Round side of a cover over an indexing drive; chips and coolant strike it from outside.

- Datum: the axis of the drive's wheel, and the base's floor at height 0. Angles run anticlockwise from x.
- Inside, a wheel of 122 radius turns at heights 26 to 38.
- Outside, screw heads on the base begin at 138 radius.
- The cover's flat top has its underside at height 100, and is joined to this wall all along.
- Front: a flat wall with its inner face at y -80 meets it at the right.
- Rear right: a removable cover's sponge seal presses on its outside from x 28.2 to 33.8.
- Floor tabs with M4 threads stand inside it at 100°, 186° and 271°, height 17.
- 200 a year.

The wall carries almost nothing, so it is a strip of 2 mm DC01 sheet. It is laser-cut flat with its three holes, then rolled, welded to the top and coated with it.

An outside radius of 126 puts the inner face at 124, which is 2 mm off the turning wheel and well inside the screw heads. The strip is 100 high and fills the space between floor and top.

Its two ends follow from the neighbours. At the rear it begins at 74.4°, where its outside is at x 33.8, so the whole width of the seal bears on it. At the front it runs about 2 mm past the flat wall's inner face, as a landing for the weld. That makes an arc of 247°, about 540 mm of strip.

The holes are 4.5, for M4 screws into the tabs.

CAD program (OpenSCAD, mm):

```openscad
// Drum wall. Here z starts at the base's underside, 20 below its floor.

$fn = 96;

CLEAR_M4 = 4.5;
FLOOR = 20;
SHEET = 2;
DRUM_R = 126;
COVER_TOP = 122;
SEAM_SEAL_LEG = 1.8;
WALL_TOP = COVER_TOP - SHEET;
CABINET_FRONT = -82;
CABINET_LEFT = 30;
DRUM_FROM = acos((CABINET_LEFT + SHEET + SEAM_SEAL_LEG) / DRUM_R);
DRUM_TO = 361 + asin((CABINET_FRONT + SHEET) / DRUM_R);
COVER_SCREW_Z = 37;
DRUM_SCREWS = [-89, 186, 100];
eps = 0.01;


module bore(d, depth) {
    translate([0, 0, -depth])
        cylinder(d = d, h = depth + eps);
}


difference() {
    rotate([0, 0, DRUM_FROM])
        rotate_extrude(angle = DRUM_TO - DRUM_FROM, $fn = 360)
            translate([DRUM_R - SHEET, FLOOR])
                square([SHEET, WALL_TOP - FLOOR]);

    for (a = DRUM_SCREWS)
        rotate([0, 0, a])
            translate([DRUM_R, 0, COVER_SCREW_Z])
                rotate([0, 90, 0])
                    bore(CLEAR_M4, 2 * SHEET);
}
```
